A magnetron sputter coater wears this disc away to deposit an aluminium film with 8 to 12 % niobium by atoms, so it needs 4.5 mm of wear depth with 1 mm left beneath, and 400 are needed a year. Measured up from the foil on the cold, water-cooled seat floor, a stainless clamp ring (bores from 95.6 to 99.6 mm, 0.2 mm break on the lower bore edge) presses at 3.18 mm with up to 2 kN, and the sputtered face may stand no higher than 6.5 mm; the seat bore is 101.8 to 102.6 mm. The disc carries 730 W into a floor that accepts 10 W/cm², runs from 20 to 120 °C in argon plasma after pumping to 0.000001 mbar, and must neither trap gas nor draw arcs.

The face must stand at least 5.5 mm high while the ring clamps at 3.18 mm, so the disc is stepped: 6.35 mm thick, with a 3.18 mm rim.

The metal is a hot isostatically pressed powder billet with 10 % niobium by atoms, because the two metals do not cast evenly. Slices are annealed, then turned from both sides; 400 a year would not repay a shaped pressing tool.

- **Outside 101.55 mm:** grows 0.22 mm over 100 K, to 101.77 mm, just inside the 101.8 mm seat.
- **Raised face 95.3 mm:** passes the smallest ring with 0.3 mm of play when cold. Over 100 K the face grows 0.21 mm, to 95.51 mm, so even if that ring stays cold at power, 0.09 mm of play is left. A 95.5 mm face would grow to 95.71 mm and bind by 0.11 mm.
- **Root radius 0.2 mm:** avoids a sharp corner and clears the ring's edge break.
- **Three outside edges broken 0.2 mm:** sharp edges draw arcs.
- **Plain flat back:** 80 cm² of contact, so 9.1 W/cm² at 730 W.

There are no holes or joints to trap gas, and no coating to enter the film.

The part in CadQuery (millimetres):

```python
"""Target. A stepped disc about Z, its cooled back on z = 0."""

import cadquery as cq

NOMINAL_D = 101.6  # standard target 101.6; its gun seat is 0.2 to 1 larger
HOT_PLAY = 0.05  # lets the disc grow 0.22 at full power in the tightest seat
TARGET_D = NOMINAL_D - HOT_PLAY
THICKNESS = 6.35  # standard 1/4 inch, with a plain flat back
FACE_D = 95.3  # raised sputtering face, left as fine turned; grows 0.21 at full power, still free in standard clamp rings of 95.6 to 99.6 bore
RIM_H = 3.18  # the ring clamps the rim as it would a standard 1/8 inch target
ROOT_R = 0.2  # keeps the rim from cracking, and lies within the ring's edge break
EDGE_BREAK = 0.2  # sharp edges would arc

# rim
target = (
    cq.Workplane("XY")
    .circle(TARGET_D / 2)
    .extrude(RIM_H)
    .edges("%CIRCLE")
    .chamfer(EDGE_BREAK)
)

# raised face
target = (
    target.faces(">Z")
    .workplane(origin=(0, 0, RIM_H))
    .circle(FACE_D / 2)
    .extrude(THICKNESS - RIM_H)
)

# root of the step, the lower of the two smallest circles
target = target.edges(cq.selectors.RadiusNthSelector(0)).edges("<Z").fillet(ROOT_R)
target = target.faces(">Z").edges().chamfer(EDGE_BREAK)

result = target
```
